- Supports the tail cover, two power converters and a ground radar behind a drone's rear beam.
- Datum: middle of the beam's top face, 56 mm deep; x across, y aft, z up.
- Beam: M4 threads at x ±95 and ±130, y 14. Battery leads enter the beam at x ±12, y 6, through grommets 21 mm across; keep clear of them.
- Cover: four posts end at z = 36, at (±118, 55) and (±56, 71), screwed from below with 3.5 mm screws.
- Converters, 80 x 40 x 22 and 40 x 40 x 16 mm: M4 threads on one face, 64 and 28 mm apart. They go under the cover.
- Radar, 66 x 96 mm, facing aft: back at y = 90, centre at z = −88; M4 at 22 mm above and below centre, cable through the middle. A strut from the beam meets the same screws.
- Carries 0.4 kg besides the cover; rotors shake it at 19 to 80 Hz. 200 a year.

One sheet can reach all of these: feet on the beam, a riser, a shelf for the cover's posts, and a tab hanging down behind for the radar. That takes three bends of 90° in 2 mm 5052-H32.

The feet cover only x = 84 to 142 on each side. Between them the blank is cut away, so the battery leads and their grommets stay free. The shelf's top is 36 mm above the beam, where the posts end. The converters hang beneath it with their threaded faces up, out of the way of the posts.

The tab is 64 mm wide, about as wide as the radar, and has a 12 mm hole for the cable. Alone it would be a long, soft spring, and it relies on the strut to hold its lower end against the rotors' shaking. All holes are cut in the flat, and anodising follows bending.

The part in OpenSCAD (millimetres):

```openscad
// Carries the tail cover, both converters and the tail radar

$fn = 96;
eps = 0.01;

deck_screw_x = [-130, -95, 95, 130];
deck_screw_y = 14;
deck_t = 2;
bend_k = 0.38;

// half widths of the shelf, the notch between the feet, and the tail
shelf_x = 142;
notch_x = 84;
tail_x = 32;

// start, angle, and the spans in x that the bend crosses
tail_bends = [
    [30, 90, [[-shelf_x, -notch_x], [notch_x, shelf_x]]],
    [62.5, -90, [[-shelf_x, shelf_x]]],
    [117, -90, [[-tail_x, tail_x]]]
];
tail_boss_at = [[-118, 86], [118, 86], [-56, 102], [56, 102]];
converter_y = 90;
converter_screw = 32;
module_x = -86;
module_screw = 14;
tail_radar_y = 242;
tail_radar_screw = 22;
sides = [-1, 1];
screw_clearance = 4.5; // M4

function unit(v) = v / norm(v);
function xy(p) = [p[0], p[1]];

// An arc of radius p[2] in the square corner p, between its neighbours.
function rounded_corner(before, p, after) =
    let (
        a = unit(xy(before) - xy(p)),
        b = unit(xy(after) - xy(p)),
        r = p[2],
        centre = xy(p) + r * (a + b),
        steps = ceil($fn / 4)
    )
    [for (i = [0 : steps])
        centre - r * (b * cos(90 * i / steps) + a * sin(90 * i / steps))];

// A face in the XY plane through (x, y, corner radius), all corners square.
module outline(points) {
    n = len(points);
    polygon([
        for (i = [0 : n - 1])
            each rounded_corner(points[(i + n - 1) % n], points[i], points[(i + 1) % n])
    ]);
}

// The points of the +x half, and their mirror images.
function both_halves(points) = concat(
    points,
    [for (i = [len(points) - 1 : -1 : 0]) [-points[i][0], points[i][1], points[i][2]]]
);

// The flat length of a bend whose inside radius is one thickness.
function allowance(angle, t) = abs(angle) * PI / 180 * t * (1 + bend_k);

// Side view of a square upward bend, its ends running eps into the flats.
module bend_profile(t) {
    steps = ceil($fn / 4);
    polygon(concat(
        [[-eps, 0]],
        [for (i = [0 : steps]) let (a = -90 + 90 * i / steps)
            [2 * t * cos(a), 2 * t + 2 * t * sin(a)]],
        [[2 * t, 2 * t + eps], [t, 2 * t + eps]],
        [for (i = [0 : steps]) let (a = -90 * i / steps)
            [t * cos(a), 2 * t + t * sin(a)]],
        [[-eps, t]]
    ));
}

module bend(start, angle, spans, t) {
    for (span = spans)
        translate([span[0], start, 0])
            rotate([90, 0, 90])
                linear_extrude(span[1] - span[0])
                    if (angle > 0)
                        bend_profile(t);
                    else
                        translate([0, t]) mirror([0, 1]) bend_profile(t);
}

// A flat blank, bent about lines along X, from the given bend onwards.
module folded(bends, t, count = 0) {
    last = count == len(bends);
    y0 = count == 0 ? 0 : bends[count - 1][0] + allowance(bends[count - 1][1], t);
    y1 = last ? 900 : bends[count][0];

    linear_extrude(t)
        intersection() {
            children();
            translate([-500, y0]) square([1000, y1 - y0]);
        }

    if (!last) {
        start = bends[count][0];
        angle = bends[count][1];
        centre = angle > 0 ? 2 * t : -t;
        bend(start, angle, bends[count][2], t);
        translate([0, start, centre])
            rotate([angle, 0, 0])
                translate([0, -start - allowance(angle, t), -centre])
                    folded(bends, t, count + 1) children();
    }
}

shelf_screw_x = [
    for (row = [[0, converter_screw], [module_x, module_screw]], s = sides)
        row[0] + s * row[1]
];

module tail_blank() {
    riser = tail_bends[0][0] + 12;
    shelf_end = tail_bends[2][0] - 6;
    difference() {
        outline(both_halves([
            [notch_x, riser, 3],
            [notch_x, 2, 3],
            [shelf_x, 2, 3],
            [shelf_x, shelf_end, 10],
            [tail_x, shelf_end, 2],
            [tail_x, tail_radar_y + 36, 6]
        ]));
        for (x = deck_screw_x)
            translate([x, deck_screw_y]) circle(d = screw_clearance);
        for (x = shelf_screw_x)
            translate([x, converter_y]) circle(d = screw_clearance);
        for (s = sides)
            translate([0, tail_radar_y + s * tail_radar_screw]) circle(d = screw_clearance);
        for (p = tail_boss_at)
            translate(p) circle(2);
        translate([0, tail_radar_y]) circle(6);
    }
}

module tail_deck() {
    folded(tail_bends, deck_t) tail_blank();
}

tail_deck();
```
